Heat from two power transistors has to cross from the back of their circuit board to a metal housing. The housing offers a milled seat of 14 x 18 mm with 2 mm corners. When the board is screwed down, its back is parallel to the seat and 1.2 mm away.

Fill that gap. Up to 4.3 W may pass, and the drop across it should stay under 10 K. The board's back is live and slightly uneven, and the joint is tested at 500 V DC. The part is laid on the seat first and must not shift while the board comes down. It stays there for life at up to 100 °C, and 30,000 are needed a year.

Grease can't bridge 1.2 mm or insulate reliably, so the gap calls for a soft solid. I use silicone sheet with a mineral filler, 3 W/mK, die-cut to the seat's own outline of 14 x 18 mm with 2 mm corners. Adhesive on one side holds it to the seat while the board is lowered.

A 1 mm sheet would not touch both faces. At 1.5 mm the closed gap squeezes it by 0.3 mm, or 20%, which lets it follow the uneven board. If the board bows, some of that squeeze is lost, so contact needs checking on assembled units.

The resistance is 0.0012 / (3 x 0.000252) = 1.6 K/W. At 4.3 W that is a drop of 7 K.

CAD program (OpenSCAD, mm):

```openscad
// Thermal pad.

$fn = 96;

SEAT_SIZE = [14, 18];
SEAT_R = 2;
PAD_T = 1.5;

module rounded_rectangle(size, r) {
    offset(r = r)
        square([size.x - 2 * r, size.y - 2 * r], center = true);
}

linear_extrude(height = PAD_T)
    rounded_rectangle(SEAT_SIZE, SEAT_R);
```
